In each of a robot's two strain wave joints, the wave generator slides on a keyed motor shaft and needs holding endways.
- The shaft is 14 mm across, with an M4 thread 12 deep in its end.
- The generator's hub is 28 mm across and ends level with the shaft. Its face has three M3 threads, 9 deep, on a 21 mm circle, the first at 60°.
- Nothing else locates the hub; 1 mm of air lies behind it.
- The key carries the torque. Endways thrust is estimated at 150 N, either way.
- It runs in grease, with 24 mm free beyond the shaft's end.
- Two robot joints at 400 robots make 800 a year.

Shaft and hub end in one plane, so a flat disc across both can lock them together. The centre screw ties it to the shaft and the three outer screws tie it to the hub, which holds the generator in both directions. Each M3 carries only 150 / 3 = 50 N.

The disc is 28 mm across like the hub, which leaves 1.8 mm outside the 3.4 mm holes and a full seat under each M3 head. At 3 mm it is thick enough to stay flat between the screw circles. With a 4 mm screw head on top it uses 7 of the 24 mm.

It is turned and drilled from free-cutting steel bar. The centre hole is 4.5 mm, so the small screws can find their threads before the M4 is tightened.

The part in OpenSCAD (millimetres):

```openscad
// Generator washer.

$fn = 96;
eps = 0.01;

CLEAR_3 = 3.4;
CLEAR_4 = 4.5;

// Evenly spaced places on a bolt circle.
function circle_of(d, count, start = 0) =
    [for (k = [0 : count - 1]) polar(d / 2, start + 360 * k / count)];

function polar(r, angle) = [r * cos(angle), r * sin(angle)];

WASHER_D = 28;
WASHER_T = 3;
WASHER_CHAMFER = 0.3;
WASHER_SCREWS = circle_of(21, 3, 60);

module holes(d, start, end, points) {
    for (p = points)
        translate([p[0], p[1], start - eps])
            cylinder(d = d, h = end - start + 2 * eps);
}

// A lathe profile of (radius, height).
WASHER_PROFILE = [
    [CLEAR_4 / 2, 0],
    [WASHER_D / 2, 0],
    [WASHER_D / 2, WASHER_T - WASHER_CHAMFER],
    [WASHER_D / 2 - WASHER_CHAMFER, WASHER_T],
    [CLEAR_4 / 2, WASHER_T]
];

module washer() {
    difference() {
        rotate_extrude() polygon(WASHER_PROFILE);
        holes(CLEAR_3, 0, WASHER_T, WASHER_SCREWS);
    }
}

washer();
```
